A winch sits on top of a painted steel leg, a 40 mm square tube with 3 mm edge radii. Therapists will want it further forward or back, and the leg may not be drilled. Your part holds the winch down from below.

Take the middle of the leg's underside as datum. The winch's two side plates are 10 mm thick, pass down both sides of the leg, 40.4 mm apart inside, and end 1 mm above the datum. Their lower edges have M5 threads, 12 mm deep, at ±30 mm along the leg and ±25.2 mm across it.

The line pulls the winch up with 180 N at most, leaning about 33° inward. Tightening puts about 1 kN on each thread. We need ten a year.

Since the leg can't be drilled and the winch must slide, friction has to hold it. A flat plate under the tube, drawn up by four M5 screws, squeezes the leg between itself and the winch. The side plates end 1 mm short of the underside, so the plate always meets the leg first.

It is 6 mm 6061-T6, cut with its four 5.5 mm holes in one operation. The holes follow the threads, 60 × 50.4 mm, and 7.5 mm of edge round them gives 75 × 65.4 mm.

Thickness comes from tightening, not from the line. Two screws a side pull 2 kN, 8.2 mm outside the flat of the leg: 16.4 Nm on a section 75 mm wide and 6 mm thick is 36 MPa. The 180 N of the line is small beside the 4 kN of clamping.

CAD program (build123d, mm):

```python
"""Winch clamp, drawn upside down: z = 0 lies on the leg's underside and z points down; x runs along the leg."""

from build123d import *

CLEARANCE = {2: 2.4, 2.5: 2.9, 3: 3.4, 4: 4.5, 5: 5.5, 6: 6.6, 8: 9}
RAIL = 40
CLAMP_EDGE = 9
CHEEK_PAD_T = 10
FORK = RAIL + 0.4
LEG_CLAMP_T = 6
LEG_CLAMP_X = 30


def grid(dx, dy, x=0, y=0):
    return [(x + i * dx / 2, y + j * dy / 2) for j in (-1, 1) for i in (-1, 1)]


def span(x0, x1, y0, y1, radius=0, mode=Mode.ADD):
    """Adds a rectangle between these sides to the open sketch."""
    corners = Face.make_rect(abs(x1 - x0), abs(y1 - y0)).translate(((x0 + x1) / 2, (y0 + y1) / 2, 0))
    add(corners.fillet_2d(radius, corners.vertices()) if radius else corners, mode=mode)


def rod(d, start, way, length, mode=Mode.ADD):
    """Adds a cylinder from start along way to the open part."""
    add(Solid.make_cylinder(d / 2, length, Plane(start, z_dir=way)), mode=mode)


def bore(d, start, way, length):
    rod(d, start, way, length, Mode.SUBTRACT)


def clamp_outline(holes, edge=CLAMP_EDGE):
    (x0, y0), (x1, y1) = min(holes), max(holes)
    with BuildSketch() as outline:
        span(x0 - edge, x1 + edge, y0 - edge, y1 + edge, 3)
    return outline.sketch


LEG_CLAMP_HOLES, LEG_CLAMP_EDGE = grid(2 * LEG_CLAMP_X, FORK + CHEEK_PAD_T), 7.5
outline = clamp_outline(LEG_CLAMP_HOLES, LEG_CLAMP_EDGE)
thickness = LEG_CLAMP_T
d = CLEARANCE[5]
holes = LEG_CLAMP_HOLES

with BuildPart() as plate:
    extrude(outline, thickness)
    for at in holes:
        bore(d, (*at, 0), (0, 0, 1), thickness)

result = plate.part
```
